A holding brake's friction disc has to turn with the motor shaft yet slide a few tenths of a millimetre along it. This hub, needed 20,000 times a year, makes that link. It is pressed on a knurled seat of 10.02 mm against a 12 mm shoulder, which is the datum. The disc's steel core is 0.8 mm thick and lies 3.6 to 4.4 mm behind the shoulder; its opening will be cut to suit the hub. The brake's armature, which must never be touched, begins at 5.7 mm, and tolerances can take 0.45 mm of that room. At assembly the hub enters through an 18.5 mm hole in a fixed plate. The brake can hold 0.68 N m.

A square or a single key would load a core only 0.8 mm thick at a few points. A spline of 20 teeth, module 0.8, spreads it: 0.68 N m at 8 mm radius is 85 N, or about 4 N a tooth if all of them share. Its tips are 17.6 mm across and pass the 18.5 mm hole with 0.45 mm to spare all round.

The hub is 5 mm long. That reaches past the core's far face and stops 0.7 mm short of the armature, more than the tolerances can take. The 0.3 mm chamfers at both ends help the core to find the teeth.

C45 is turned, reamed to 10 mm and hobbed. The roots are 14 mm across, so 2 mm of steel is left round the press fit.

The model, in build123d:

```python
"""Brake hub."""

import math
from build123d import *

LEAD_IN = 0.3
HUB_BORE = 10
SPLINE_M = 0.8
SPLINE_Z = 20
HUB_L = 5
SPLINE_TIP = SPLINE_M * (SPLINE_Z + 2)


def polar(radius, turn):
    return radius * math.cos(math.radians(turn)), radius * math.sin(math.radians(turn))


def turned(points):
    """A solid of revolution about z from its (diameter, z) corners."""
    with BuildPart() as solid:
        with BuildSketch(Plane.XZ):
            with BuildLine():
                Polyline(*[(d / 2, z) for d, z in points], close=True)
            make_face()
        revolve(axis=Axis.Z)
    return solid.part


def ring_section(bore, outside, length, edge):
    """Corners of a ring with all four edges chamfered."""
    return [(bore, edge), (bore + 2 * edge, 0), (outside - 2 * edge, 0), (outside, edge), (outside, length - edge), (outside - 2 * edge, length), (bore + 2 * edge, length), (bore, length - edge)]


def spline_corners(root, tip, fat=0):
    """Three points on each involute flank, tooth by tooth; the first tooth lies on +x."""
    pitch_r = SPLINE_M * SPLINE_Z / 2

    def involute(r):
        angle = math.acos(min(pitch_r * math.cos(math.radians(20)) / r, 1))
        return math.tan(angle) - angle

    def half(r):
        return math.degrees((math.pi * SPLINE_M / 2 + fat) / (2 * pitch_r) + involute(pitch_r) - involute(r))

    radii = (root / 2, (root + tip) / 4 + 0.1, tip / 2)
    return [[polar(r, 360 * k / SPLINE_Z + side * half(r)) for r in radii[::-side]] for k in range(SPLINE_Z) for side in (-1, 1)]


def spline_outline(root, tip, fat=0):
    flanks = spline_corners(root, tip, fat)
    with BuildSketch() as outline:
        with BuildLine():
            for flank, following in zip(flanks, flanks[1:] + flanks[:1]):
                ThreePointArc(*flank)
                RadiusArc(flank[-1], following[0], -math.hypot(*flank[-1]))
        make_face()
    return outline.sketch


with BuildPart() as hub:
    extrude(spline_outline(SPLINE_M * (SPLINE_Z - 2.5), SPLINE_TIP + 0.1), amount=HUB_L)
    add(turned(ring_section(HUB_BORE, SPLINE_TIP, HUB_L, LEAD_IN)), mode=Mode.INTERSECT)

result = hub.part
```
